- 600,000 a year: six carry a servo motor's phases, earth and brake supply through its plastic power socket.
- Datum: the floor of the plug's mouth; up is toward the plug.
- Above: a crimp receptacle for 0.64 mm square posts. The mouth is 4 mm deep and 2.7 mm wide, and nothing may stand out of it.
- The floor is 1.5 mm thick, with a slot of 0.64 x 1.3 mm.
- Below: a sprung fork, 0.5 mm thick, grips the contact 4.7 mm under the datum, on faces 0.64 mm apart. On the earth contact a lead is soldered instead.
- Earthed steel lies 7.7 mm below the datum; keep 2 mm of air.
- 1.6 A continuous, 5.8 A peak. Plugging pushes down and unplugging pulls up, repeatedly.

Both the plug and the fork want 0.64 mm, so the contact is blanked from brass strip of that thickness and needs no forming. Tin suits the plug, the fork and the soldered lead alike.

The post is 0.64 mm square and ends 3.6 mm above the floor, 0.4 mm inside the mouth. Its section of 0.41 mm² carries 1.6 A at 3.9 A/mm².

A shoulder 1.9 mm wide and 0.5 mm thick rests on the floor and takes the plug's push. Below it the shank widens to 1.2 mm. Two pairs of barbs, 0.1 mm high, lie within the 1.5 mm of plastic; their steep edges face up and resist the pull of unplugging.

The tail is 5.5 mm long. It passes the fork's centre by 0.8 mm and stays 2.2 mm from the earthed steel.

The model, in CadQuery:

```python
"""Power contact, lying flat: x = 0 is the floor of the plug's mouth, and +x is up, toward the plug."""

import cadquery as cq

POWER_PIN = (0.64, 1.2)
BARB_H, BARB_L, BARB_AT, COLLAR_T, COLLAR_OVER = 0.1, 0.55, (0.3, 0.85), 0.5, 0.35
POWER_TAIL = 5.5
POWER_REACH = 3.6


def barbed_shank(wide, length, thick):
    """It runs from x = 0 toward -x, with two pairs of barbs."""
    shank = (
        cq.Workplane("XY", origin=(-length, 0, 0))
        .box(length, wide, thick, centered=(False, True, False))
        .edges("|Z and <X")
        .fillet(0.2)
    )
    for x in BARB_AT:
        barb = (
            cq.Workplane("XY", origin=(-x, 0, 0))
            .polyline([(-BARB_L, -wide / 2), (0, -wide / 2 - BARB_H), (0, wide / 2 + BARB_H), (-BARB_L, wide / 2)])
            .close()
            .extrude(thick)
        )
        shank = shank.union(barb)
    return shank


section = POWER_PIN
below = POWER_TAIL
above = POWER_REACH

thick, wide = section
pin = (
    cq.Workplane("XY")
    .box(above, thick, thick, centered=(False, True, False))
    .edges("|Z and >X")
    .fillet(0.2)
)
collar = cq.Workplane("XY").box(COLLAR_T, wide + 2 * COLLAR_OVER, thick, centered=(False, True, False))

result = pin.union(collar).union(barbed_shank(wide, below, thick))
```
